This open holder carries two AA cells (up to 14.5 x 50.5 mm, side by side, opposite ways round) flat on a toy robot, stuck down by two 30 x 9 mm pads 23 mm either side of the middle of its back; 30,000 a year. From that middle, four brass eyelets with 2.5 mm tubes pass through the end walls 7.25 mm to each side and 8.3 mm up, two holding coil springs that need 2.5 mm of length when pressed, and one the pivot of a switch blade that comes down on the round 4.6 mm seat of the spring beside it. A pen stands 30 mm from the middle at the other end, where two 1.3 mm leads must get out with the back stuck down, and the loads are 10 N when a child prises out a cell, 87 N across the pivot and 107 N where the open blade's 0.5 mm edge stops, 7.3 mm beside it.

I mould it in ABS, stiff enough for thin walls and springy enough for clips. It is 58 mm long, which leaves 1 mm to the pen. The 55.2 mm between the end walls takes the longest cell, 1 mm of eyelet and blade, and 3.7 mm for the spring and its seat.

Four side clips wrap 45 degrees over the cells. Under each is a slot in the floor, through which a blade of the mould reaches, so the clips need no slides. A low rib along each side cradles the cell, and a ramp guides its pip onto the plus eyelet at the leads' end.

Recesses 0.4 mm deep outside the end walls take the eyelets' clinched ends. The leads leave through two notches at the wall's foot. 

At the pivot 1.0 mm of wall is left: 87 / (2.5 x 1.0) = 35 MPa, close to what ABS bears, so that is to be tested. Where the open blade stops, 107 / (0.5 x 1.2) = 178 MPa would dent a plain side wall: about four times what ABS bears. So the wall's top is widened outwards there from 1.2 to 6 mm, on a rib 1.5 mm thick that runs down to the back, and rises outwards at 14 degrees so that the blade's edge lies on all of it. That gives 107 / (0.5 x 6) = 36 MPa, to be tested with the pivot.

The model, in build123d:

```python
"""Tray."""

from math import cos, radians, sin, tan
from build123d import *

DRAFT = 0.6                     # degrees, on all mouldings
LEAD_IN = 0.3
TRAY_L, TRAY_W, TRAY_H, TRAY_CORNER = 58, 31.5, 14, 3.5
FLOOR_T, SIDE_T, END_T, SIDE_H = 1.1, 1.2, 1.4, 7
BAY_X, BAY_Z = 7.25, 8.3
CLIP_FROM, CLIP_TO, CLIP_WRAP, CLIP_CORNER = 6.6, 20, 45, 1.5       # a 14 mm cell snaps past them by 0.3, the largest by 1.4
CRADLE_X, CRADLE_H = (11.2, 11.8, 12.5), 1.3    # a rib along each side of the floor: its foot, its crest and its back
FLOOR_HOLE_D, FLOOR_HOLE_PITCH, FLOOR_HOLES = 2.8, 7.6, 5
FLOOR_SLOT, SLOT_Y = (5.5, 1.5), 25.8
LEAD_HOLE_W, LEAD_HOLE_X, LEAD_HOLE_Z, LEAD_HOLE_L = 1.7, 2, 2.6, 3.5      # a notch for each lead, in the corner of floor and end wall
RECESS_D, RECESS_DEPTH = 7.6, 0.4
SIGN, SIGN_PIP, SIGN_DEPTH = (4.5, 14), (2, 1.2), 0.15      # a cell's outline in each bay tells which way it goes in
RAMP_H = 0.9                    # leads a cell's pip onto the plus eyelet
REST_W, REST_T, REST_RISE = 6, 1.5, 13.77       # where the open blade lies on the side wall: the top's width, its rib, and its slope in degrees
TRAY_FILLET = 0.4
PAD_D, PAD_H = 4.6, 0.9         # the eyelets' seats
WALL_Y = TRAY_L / 2 - END_T
EYELET_HOLE = 2.6
STRIP_T, CONTACT_T = 0.3, 0.5
TAG_D = 5
BLADE_T = 0.5
PLUS_STACK = BLADE_T            # what lies between the end wall and an eyelet's head
PLUS_PAD, CONTACT_PAD = PLUS_STACK - STRIP_T, PAD_H + STRIP_T - CONTACT_T
RAMP_Z = BAY_Z + TAG_D / 2 + 0.1


def taper(length):
    """What the draft takes off a radius over this length."""
    return length * tan(radians(DRAFT))


CLIP_R = TRAY_W / 2 - SIDE_T - BAY_X
EYELETS = {"plus": (BAY_X, 1, PLUS_PAD), "minus": (-BAY_X, 1, PAD_H), "pivot": (-BAY_X, -1, 0), "contact": (BAY_X, -1, CONTACT_PAD)}


def end_wall(end):
    """The inner face of an end wall; its normal points into the tray."""
    return Plane((0, end * WALL_Y, 0), x_dir=(end, 0, 0), z_dir=(0, -end, 0))


def clip_point(r, angle):
    return BAY_X + r * cos(radians(angle)), BAY_Z + r * sin(radians(angle))


def clip_blank():
    """A clip that rises from the side wall and wraps over the cell."""
    half = TRAY_W / 2
    outer = half - taper(BAY_Z) - BAY_X
    with BuildPart() as clip:
        with BuildSketch(Plane.XZ):
            with BuildLine():
                Polyline(clip_point(CLIP_R, 0), (half - SIDE_T, SIDE_H), (half - taper(SIDE_H), SIDE_H), clip_point(outer, 0))
                ThreePointArc(clip_point(outer, 0), clip_point(outer, CLIP_WRAP / 2), clip_point(outer, CLIP_WRAP))
                Line(clip_point(outer, CLIP_WRAP), clip_point(CLIP_R, CLIP_WRAP))
                ThreePointArc(clip_point(CLIP_R, CLIP_WRAP), clip_point(CLIP_R, CLIP_WRAP / 2), clip_point(CLIP_R, 0))
            make_face()
        extrude(amount=CLIP_TO, both=True)
        with BuildSketch(Plane.YZ) as side:
            with Locations((0, SIDE_H)):
                Trapezoid(CLIP_TO - CLIP_FROM, clip_point(outer, CLIP_WRAP)[1] - 0.2 - SIDE_H, 90 - 2 * DRAFT, align=(Align.CENTER, Align.MIN))
            fillet(side.vertices().group_by(Axis.Y)[-1], CLIP_CORNER)
        extrude(amount=TRAY_W, mode=Mode.INTERSECT)
    return clip.part


def drafted_wall(end):
    """That face with its draft."""
    return Plane(end_wall(end).location * Pos(0, BAY_Z - PAD_D) * Rot(-DRAFT, 0, 0) * Pos(0, PAD_D - BAY_Z))


def end_plate():
    with BuildPart() as plate:
        with BuildSketch(end_wall(1).offset(-END_T)) as wall:
            Trapezoid(TRAY_W, TRAY_H, 90 - DRAFT, align=(Align.CENTER, Align.MIN))
            fillet(wall.vertices().group_by(Axis.Y)[-1], TRAY_CORNER)
        extrude(amount=2 * END_T)
        split(bisect_by=drafted_wall(1), keep=Keep.BOTTOM)
    return plate.part


def clip_room():
    """The room under a clip, open through the floor so that the mould can form it."""
    tip = clip_point(CLIP_R, CLIP_WRAP)
    with BuildPart() as room:
        with BuildSketch(Plane.XZ):
            with BuildLine():
                Polyline(tip, (tip[0] - taper(tip[1]), 0), (BAY_X + CLIP_R + taper(BAY_Z), 0), clip_point(CLIP_R, 0))
                ThreePointArc(clip_point(CLIP_R, 0), clip_point(CLIP_R, CLIP_WRAP / 2), tip)
            make_face()
        extrude(amount=(CLIP_TO - CLIP_FROM) / 2, both=True)
    return room.part


def over_plus_slot(*profile):
    """A section (y, z) on the plus eyelet's centre line, as wide as the slot in the floor, with draft."""
    with BuildPart() as part:
        with BuildSketch(Plane.YZ):
            Polygon(*profile, align=None)
        extrude(amount=TRAY_W, both=True)
        with BuildSketch(Plane.XZ):
            with Locations((BAY_X, 0)):
                Trapezoid(FLOOR_SLOT[0], TRAY_H, 90 - DRAFT, align=(Align.CENTER, Align.MIN))
        extrude(amount=-TRAY_L, mode=Mode.INTERSECT)
    return part.part


def plus_ramp():
    """Rises from the end wall's top edge to just under the plus eyelet's face."""
    foot, root = WALL_Y - RAMP_H, WALL_Y + END_T / 2
    return over_plus_slot((foot, 0), (root, 0), (root, TRAY_H), (WALL_Y + taper(TRAY_H), TRAY_H), (foot, RAMP_Z + LEAD_IN))


def ramp_room():
    """The room for tag and eyelet under the ramp, open through the floor so that the mould can form it."""
    pad, lean = WALL_Y - PLUS_PAD, taper(RAMP_Z)
    return over_plus_slot((pad + lean - FLOOR_SLOT[1], 0), (pad + lean, 0), (pad, RAMP_Z), (pad + 2 * lean - FLOOR_SLOT[1], RAMP_Z))


def lead_notches():
    """The leads leave by the end wall's foot, so that they stay free when the holder is stuck down."""
    with BuildPart() as notches:
        with BuildSketch(end_wall(1).offset(-END_T)):
            with Locations((-LEAD_HOLE_X, LEAD_HOLE_Z), (LEAD_HOLE_X, LEAD_HOLE_Z)):
                Circle(LEAD_HOLE_W / 2)
                Rectangle(LEAD_HOLE_W, LEAD_HOLE_Z, align=(Align.CENTER, Align.MAX))
        extrude(amount=LEAD_HOLE_L)
    return notches.part


def blade_rest():
    """Widens the side wall's top outwards under the open blade's edge, on a rib that runs down to the back."""
    inner, slope = SIDE_T - TRAY_W / 2, tan(radians(REST_RISE))
    root, edge, top = inner - 0.05, inner - REST_W, SIDE_H + REST_W * slope     # the root keeps clear of the fillet in the tray's corner
    with BuildPart() as rest:
        with BuildSketch(Plane.XZ):
            Polygon((edge - taper(top), 0), (root, 0), (root, SIDE_H + (inner - root) * slope), (edge, top), align=None)
        extrude(amount=TRAY_L, both=True)
        with BuildSketch(Plane.YZ):
            with Locations((BLADE_T / 2 - WALL_Y, 0)):
                Trapezoid(REST_T, TRAY_H, 90 - DRAFT, align=(Align.CENTER, Align.MIN))
        extrude(amount=TRAY_W, both=True, mode=Mode.INTERSECT)
    return rest.part


CLIP_PLACES = [Rot(0, 0, a) * Pos(0, end * (CLIP_FROM + CLIP_TO) / 2) for a in (0, 180) for end in (1, -1)]

half, inner, clip, room, plate = TRAY_W / 2, TRAY_W / 2 - SIDE_T, clip_blank(), clip_room(), end_plate()
ramp, under_ramp, notches, rest = plus_ramp(), ramp_room(), lead_notches(), blade_rest()
with BuildPart() as tray:
    with BuildSketch(Plane.XZ):                 # floor and low side walls
        Polygon((-half, 0), (half, 0), (half - taper(SIDE_H), SIDE_H), (inner, SIDE_H), (inner - taper(SIDE_H - FLOOR_T), FLOOR_T),
                (taper(SIDE_H - FLOOR_T) - inner, FLOOR_T), (-inner, SIDE_H), (taper(SIDE_H) - half, SIDE_H), align=None)
    extrude(amount=WALL_Y + END_T / 2, both=True)
    with PolarLocations(0, 2):
        add(plate)
    fillet([e for e in tray.edges() if abs(e.center().X) < inner + 0.01 and abs(e.center().Y) < WALL_Y + 0.2 and FLOOR_T - 0.01 < e.center().Z < SIDE_H - 1], TRAY_FILLET)
    with BuildSketch(Plane.XZ):
        foot, crest, back = CRADLE_X
        Polygon((foot, FLOOR_T), (back, FLOOR_T), (back, FLOOR_T + CRADLE_H), (crest, FLOOR_T + CRADLE_H), align=None)
        mirror(about=Plane.YZ)
    extrude(amount=CLIP_TO, both=True)
    with Locations(CLIP_PLACES):
        add(clip)
        add(room, mode=Mode.SUBTRACT)           # a slot in the floor under each clip
    add(ramp)
    add(under_ramp, mode=Mode.SUBTRACT)
    add(rest)
    for x, end, pad in EYELETS.values():
        if pad > PLUS_PAD:                      # the springs' seats
            with BuildSketch(drafted_wall(end).offset(pad)):
                with Locations((end * x, BAY_Z)):
                    Circle(PAD_D / 2)
                    Trapezoid(PAD_D + 2 * taper(BAY_Z), BAY_Z - FLOOR_T / 2, 90 - DRAFT, align=(Align.CENTER, Align.MAX))
            extrude(amount=-pad - END_T / 2)
        with Locations(end_wall(end) * Pos(end * x, BAY_Z, -END_T) * Rot(180, 0, 0)):
            CounterBoreHole(EYELET_HOLE / 2, RECESS_D / 2, RECESS_DEPTH, 2 * END_T)
    with BuildSketch():
        with GridLocations(0, FLOOR_HOLE_PITCH, 1, FLOOR_HOLES):
            Circle(FLOOR_HOLE_D / 2)
        with Locations((-BAY_X, SLOT_Y)):
            Rectangle(*FLOOR_SLOT)
    extrude(amount=FLOOR_T, mode=Mode.SUBTRACT)
    add(notches, mode=Mode.SUBTRACT)
    with BuildSketch(Plane.XY.offset(FLOOR_T)):
        with PolarLocations(BAY_X, 2):
            Rectangle(*SIGN)
            with Locations((0, SIGN[1] / 2)):
                Rectangle(*SIGN_PIP, align=(Align.CENTER, Align.MIN))
    extrude(amount=-SIGN_DEPTH, mode=Mode.SUBTRACT)

result = tray.part
```
